A wire from a servo applies the disc brake on our petrol buggy by turning a small upright shaft. You design the arm between wire and shaft.

- Shaft: 6 mm round, with two flats 4.1 mm apart over a height of 1.8 mm. There is a shoulder below them, and an M4 thread with a lock nut above.
- Wire: 2 mm, with its end bent down through the arm 23 mm from the shaft's axis. That line is square to the flats.
- Pull: up to 23 N.

The arm must not work loose on the shaft, since any slack delays the brake. It sits in the open beside the gears, in dust and wet. Quantity: 2,000 a year. There is no stamping press.

Flat, small and pierced twice: this is a laser-cut blank, and it needs no bend. I take 2 mm mild steel S235, zinc plated against the wet.

The thickness matters. The flats are 1.8 mm high, so the nut bears on the sheet and clamps it to the shoulder before it runs out of travel.

The torque is 23 × 23 = 530 N mm. The flats are about 4.4 mm long, so each takes some 180 N near its edge, at most about 90 MPa, well inside what the steel bears. The hole follows the shaft with 0.05 mm a side, to keep slack small.

Round the shaft the arm is about 12 mm wide, because the hole takes 6.1 mm of it. It tapers to about 7 mm at the wire, where a 2.2 mm hole lets the hook turn.

The model, in build123d:

```python
"""Brake lever."""

from math import radians, tan
from build123d import *

WIRE_D = 2
BRAKE_LEVER = 23
X = Vector(1, 0, 0)


def rounded(corners, closed=True):
    """Lines through corners, given as (point, radius), with an arc at each that has a radius."""
    ends = []
    for k, (corner, radius) in enumerate(corners):
        a, b = ((corners[j % len(corners)][0] - corner).normalized() for j in (k - 1, k + 1)) if radius else (X, X)
        leg = radius / tan(radians(a.get_angle(b)) / 2) if radius else 0
        ends.append((corner + a * leg, -a, corner + b * leg))
    edges = []
    for k, (start, way, end) in enumerate(ends):
        if k or closed:
            edges.append(Edge.make_line(ends[k - 1][2], start))
        if corners[k][1]:
            edges.append(Edge.make_tangent_arc(start, way, end))
    return Wire(edges)


def outline(corners):
    """A face through corners (x, y) or (x, y, radius)."""
    if sum(a[0] * b[1] - a[1] * b[0] for a, b in zip(corners, [*corners[1:], corners[0]])) < 0:
        corners = corners[::-1]
    return Face(rounded([(Vector(*c[:2]), c[2] if len(c) > 2 else 0) for c in corners]))


def disc(x, y, d):
    return Face(Wire.make_circle(d / 2, Plane((x, y, 0))))


def oblong(x0, y0, x1, y1, *radius):
    return outline([(x0, y0, *radius), (x1, y0, *radius), (x1, y1, *radius), (x0, y1, *radius)])


def prism(face, start, end, plane=Plane.XY, taper=0, mode=Mode.ADD):
    """The face drawn from start to end along the plane's normal, narrowing by taper."""
    extrude(plane.offset(start) * face, abs(end - start), plane.z_dir * (1 if end > start else -1), taper=taper, mode=mode)


CAM_STEM = 6
LEVER_SHEET = 2
LEVER_FLAT = 2.05


def lever_face():
    x, y = LEVER_FLAT + 0.05, CAM_STEM / 2 + 0.05
    return Face(outline([(-6, -6.5, 5), (BRAKE_LEVER + 3.5, -3.2, 3), (BRAKE_LEVER + 3.5, 3.2, 3), (-6, 6.5, 5)]).outer_wire(), [oblong(-x, -y, x, y, 0.5).outer_wire(), disc(BRAKE_LEVER, 0, WIRE_D + 0.2).outer_wire()])


face = lever_face()
thick = LEVER_SHEET

with BuildPart() as part:
    prism(face, 0, thick)

result = part.part
```
